Design the piece that joins a turning drive to a vacuum table. Datum: the drive's output face, z up along its axis.

- **Drive:** output 62 mm in diameter, eight M4 threads 6 deep on a 46 circle. Its hollow shaft, 26 in diameter, stands 1 proud.
- **Fixed casing:** up to z = -3 out to diameter 74, z = -8 to 95 over screw heads, and z = -19 to 100. A flange lies at z = -49.5.
- **Table:** flat underside at z = 12, four M6 screws on a 124 circle at 45 degrees, two 4 mm dowels 90 apart on x. It has a 9 mm vacuum hole on the axis.
- **Vacuum tube:** M10 x 1, entering from z = 2 to 8.5.

Stay within diameter 160. Torque is 25 N m, with peaks of 56; the table and load weigh 25 kg, and 28 N may press 354 mm off the axis. Splinters must stay out of the drive. Forty a year.

Everything is on one axis, so the hub is turned from 6061 bar, with the hole circles made on the mill. The flange is 140 in diameter, which leaves metal outside the M6 threads. A 62 mm recess, 2 deep, centres it on the output, and a smaller one clears the hollow shaft.

The eight M4 heads are sunk 5 mm, so the table lies flat. The joint works by friction: 8 x 3 kN x 0.15 x 0.023 m is about 83 N m, against 56 at the peak.

Against splinters a skirt hangs round the casing. Its bore is 102, so it runs 1 mm clear, and it overlaps the 100 mm casing by 6 mm. That needs no rubbing seal. The tube screws into the centre, and an O-ring in an 18 mm seat, 1.5 deep, seals to the table. The dowel holes go right through and are reamed 0.01 under size, so the pins grip.

The part in OpenSCAD (millimetres):

```openscad
// Table hub. Here z = 0 is the top of the 100 mm casing, 19 below the drive's output face.

$fn = 96;

CLEAR = 4.5;  // M4
SINK = 7.8;
DOWEL = 4;
DOWEL_GRIP = 0.01;  // a through hole in which a dowel hangs is reamed so much under size
HOUSING_D = 100;
OUTPUT_D = 62;
OUTPUT_Z = 19;
OUTPUT_PCD = 46;
HUB_TOP = 31;
HUB_SKIRT_Z = -6;
HUB_RECESS = 30;
HUB_PCD = 124;
HUB_DOWELS = 90;

under = OUTPUT_Z - 2;
eps = 0.1;

module bolt_circle(pcd, count, z = 0, start = 0) {
    for (k = [0 : count - 1])
        rotate([0, 0, start + 360 * k / count])
            translate([pcd / 2, 0, z])
                children();
}

// A hole down from z = 0, open at the top
module hole(d, depth) {
    translate([0, 0, -depth])
        cylinder(d = d, h = depth + eps);
}

module counterbored(d, through, sink_d, sink) {
    hole(d, through);
    hole(sink_d, sink);
}

// Revolves [diameter, z] corners about z.
module turned(profile) {
    rotate_extrude($fn = 360)
        polygon([for (p = profile) [p[0] / 2, p[1]]]);
}

difference() {
    // the skirt runs 1 mm clear of the housing, as a labyrinth
    turned([
        [10, OUTPUT_Z + 2],
        [HUB_RECESS, OUTPUT_Z + 2],
        [HUB_RECESS, OUTPUT_Z],
        [OUTPUT_D, OUTPUT_Z],
        [OUTPUT_D, under + 0.5],
        [OUTPUT_D + 1, under],
        [HOUSING_D + 2, under],
        [HOUSING_D + 2, HUB_SKIRT_Z],
        [HOUSING_D + 10, HUB_SKIRT_Z],
        [HOUSING_D + 10, under],
        [140, under],
        [140, HUB_TOP],
        [18, HUB_TOP],
        [18, HUB_TOP - 1.5],
        [10, HUB_TOP - 1.5]
    ]);

    bolt_circle(OUTPUT_PCD, 8, HUB_TOP)
        counterbored(CLEAR, HUB_TOP - OUTPUT_Z + eps, SINK, 5);

    bolt_circle(HUB_PCD, 4, HUB_TOP, 45)
        hole(6, HUB_TOP - under + eps);

    for (x = [-HUB_DOWELS / 2, HUB_DOWELS / 2])
        translate([x, 0, HUB_TOP])
            hole(DOWEL - DOWEL_GRIP, HUB_TOP - under + eps);
}
```
